This piece joins a walking exoskeleton's sprung left ankle to its foot. We need 100 a year, for indoor use.

Datum: pivot axis, at the lever's mid-plane; x forward, y up.
- The 12 mm pivot pin is pressed into your inboard side. A recessed cover, 13.2 outboard, holds its other end.
- The lever is 26 wide over its bushes and swings 10° each way from upright. Its tongue reaches y = −64 and hangs vertical at 3° of forward lean. Toes-down, it stops against you.
- Behind it lies a 32 mm spring at y = −52, pushing up to 1.9 kN, at its hardest setting, on an M16×1 seat screwed in at x = −74.
- Ahead lies an 18 mm spring at y = −36, on an M20×1 plug at x = 44.
- The forward stop lands on a button with a 4 mm shank, at x = 37, y = −18.
- Six M5 screws enter at y = −89: x = −22, 6 and 34, 11 inboard and 7 outboard, leaning 3° inboard as they rise.
- Five M3 screws hold the cover, at (x, y) = (−50, 12), (−68, −73), (22, −22), (38, −68) and (−36, −74).
- A circuit board sits inside on your inboard wall, on two M2.5 screws at x = −46.5 and −29.5, y = −14. The sole's lead reaches it through a grommet in an 8 mm hole in that wall, at x = −20.5, y = −24.

Everything here has to sit in one stiff box. I mill it from a 7075 block, open outboard, so lever, large spring and pin enter the same way and one set-up cuts the pocket. The 18 mm spring goes in through its plug's bore.

The inboard wall is 6 mm, which gives the pressed pin its length. The 32 mm spring is wider than the 26.4 mm pocket, so the wall is hollowed 3.5 mm deeper behind it. More hollows at the foot save weight.

The rear wall is 7 mm thick: seven turns of M16×1 for 1.9 kN. The front wall matches it for the plug.

Toes-down, the tongue has turned 13° from vertical, so the wall it meets slopes by 13° and it lands flat. The front steps down to y = −18 under the lever's nose, to seat the stop button. The M5 threads are 15 mm deep, three diameters, because the foot pulls on them at every step. Black anodising finishes it.

CAD program (CadQuery, mm):

```python
"""Left ankle housing."""

import math
import cadquery as cq

CANT = 3  # the legs converge by this angle at most, and the soles are canted back by it; the feet then pass 28 apart at the longest legs and narrowest hips
ANKLE_REST, ANKLE_RANGE = 3, (-10, 10)
TIGHT = 0.02  # by which a reamed or bored seat is smaller than its pin or bearing


def polar(r, angle):
    return r * math.cos(math.radians(angle)), r * math.sin(math.radians(angle))


SOLE_INLET = (-20.5, -24)
LEAD_HOLE = 8
TONGUE_FRONT = 3.5


class Stance:
    """The spring behind the tongue, which the shank leans on: a die spring of 134 N/mm."""
    y, room = -52, 17


class ToeLift:
    """The spring before the tongue, which holds the foot up in the swing: 16 N/mm, 5 N m at rest and 10 at the stop."""
    y = -36


SEAT_THREAD = 16
PLUG_THREAD = 20
HOUSING_IN = 13.2
HOUSING_FLOOR = 6
HOUSING_BACK, HOUSING_FRONT, HOUSING_END, HOUSING_BOTTOM, HOUSING_STEP, HOUSING_TOP = -74, 44, 7, -89, -18, 19
HOUSING_SCREWS = [(-50, 12), (-68, -73), (22, -22), (38, -68), (-36, -74)]
WEDGE_X = 6
HOUSING_BOLTS = [(WEDGE_X + x, z) for x in (-28, 0, 28) for z in (-11, 7)]
EYE_X = 38
FOOT_BOARD_AT = (-38, -14)


def oblong(x0, y0, x1, y1, r=0):
    return [(x0, y0, r), (x1, y0, r), (x1, y1, r), (x0, y1, r)]


def pad(corners, low, high):
    """Extrudes an outline between two levels, from corners (x, y), or (x, y, radius) where they are rounded."""
    points = [cq.Vector(c[0], c[1]) for c in corners]
    path = cq.Workplane("XY", origin=(0, 0, low))
    for k, (p, c) in enumerate(zip(points, corners)):
        r = c[2] if len(c) > 2 else 0
        a, b = (points[k - 1] - p).normalized(), (points[(k + 1) % len(points)] - p).normalized()
        half = math.acos(a.dot(b)) / 2
        start = p + a * (r / math.tan(half))
        path = path.lineTo(start.x, start.y) if k else path.moveTo(start.x, start.y)
        if r:
            middle = p + (a + b).normalized() * (r / math.sin(half) - r)
            end = p + b * (r / math.tan(half))
            path = path.threePointArc((middle.x, middle.y), (end.x, end.y))
    return path.close().extrude(high - low)


PITCH = {3: 0.5, 5: 0.8}


def tapped(work, d, depth):
    """Blind threads, with three pitches of drilled hole under them."""
    return work.cboreHole(d - PITCH[d], d, depth, depth + 3 * PITCH[d])


SOLE_UP = cq.Vector(0, *polar(1, -CANT))
HOUSING = [(-31, HOUSING_BOTTOM), (HOUSING_FRONT, HOUSING_BOTTOM), (HOUSING_FRONT, HOUSING_STEP, 2), (22, HOUSING_STEP, 6.6), (13, HOUSING_TOP, 10), (-56, HOUSING_TOP, 5),
           (HOUSING_BACK, -34, 20), (HOUSING_BACK, -77, 5), (-31, -79, 6.6)]
HOUSING_HOLLOWS = [oblong(-17, -86, 1, -72, 3.3), oblong(11, -86, 29, -72, 3.3), [(20, -49, 3.3), (41, -49, 3.3), (41, -63, 3.3), (23, -63, 3.3)],
                   oblong(-67, -69, 10, -35, 3.3), oblong(-16, -42, 36, -26, 3.3)]  # room for the stance spring, and less weight
BOLT_MOUTHS = [(x, HOUSING_BOTTOM, z / SOLE_UP.y) for x, z in HOUSING_BOLTS]
BOLT_THREAD, FOOT_BOARD_HOLES = 15, [(-8.5, 0), (8.5, 0)]


def make_right_ankle_housing():
    def on_stop(y, *rest):
        """A place on the wall that the lever's tongue meets in plantar flexion."""
        c, s = polar(1, ANKLE_REST - ANKLE_RANGE[0])
        return ((TONGUE_FRONT - y * s) / c, y, *rest)

    floor, rear, fore = -HOUSING_IN, HOUSING_BACK + HOUSING_END, HOUSING_FRONT - HOUSING_END
    p = pad(HOUSING, floor - HOUSING_FLOOR, HOUSING_IN)
    p = p.cut(pad([(-19, 25), (-19, 16), (-44, 16, 3.3), (-44, 6), (-57, 6, 3.3), (-70, -32, 3.3), (-24, -32), (-24, Stance.y + Stance.room), (rear, Stance.y + Stance.room, 3.3),
                   (rear, Stance.y - Stance.room, 3.3), on_stop(Stance.y - Stance.room, 3.3), on_stop(ToeLift.y - 10.2), (fore, ToeLift.y - 10.2, 3.3), (fore, ToeLift.y + 10.2, 3.3), (13, ToeLift.y + 10.2), (13, HOUSING_STEP),
                   (30, HOUSING_STEP), (30, 25)], floor, HOUSING_IN))
    for hollow in HOUSING_HOLLOWS:
        p = p.cut(pad(hollow, floor - 3.5, HOUSING_IN))

    spots = [(FOOT_BOARD_AT[0] + x, FOOT_BOARD_AT[1] + y) for x, y in FOOT_BOARD_HOLES]
    on_floor = cq.Workplane("XY", origin=(0, 0, floor))
    p = p.copyWorkplane(on_floor).pushPoints(spots).hole(2.5, HOUSING_FLOOR)
    p = p.copyWorkplane(on_floor).cskHole(12 - TIGHT, 12 - TIGHT + 2 * 0.3, 90, HOUSING_FLOOR)
    p = tapped(p.copyWorkplane(cq.Workplane("XY", origin=(0, 0, HOUSING_IN))).pushPoints(HOUSING_SCREWS), 3, 7)
    for mouth in BOLT_MOUTHS:
        below = cq.Plane(cq.Vector(*mouth) - SOLE_UP, (1, 0, 0), SOLE_UP * -1)
        p = tapped(p.copyWorkplane(cq.Workplane(below)), 5, BOLT_THREAD + 1)
    p = p.copyWorkplane(cq.Workplane("YZ", origin=(HOUSING_FRONT, ToeLift.y, 0))).hole(PLUG_THREAD, HOUSING_END + 4)
    p = p.copyWorkplane(cq.Workplane("ZY", origin=(HOUSING_BACK, Stance.y, 0))).hole(SEAT_THREAD, HOUSING_END)
    p = p.copyWorkplane(cq.Workplane("ZX", origin=(EYE_X - 1, HOUSING_STEP, 0))).hole(4 - TIGHT, 10)
    p = p.copyWorkplane(on_floor).pushPoints([SOLE_INLET]).hole(LEAD_HOLE, HOUSING_FLOOR)  # way in for the sole's lead
    return p


result = make_right_ankle_housing().mirror("XY")
```
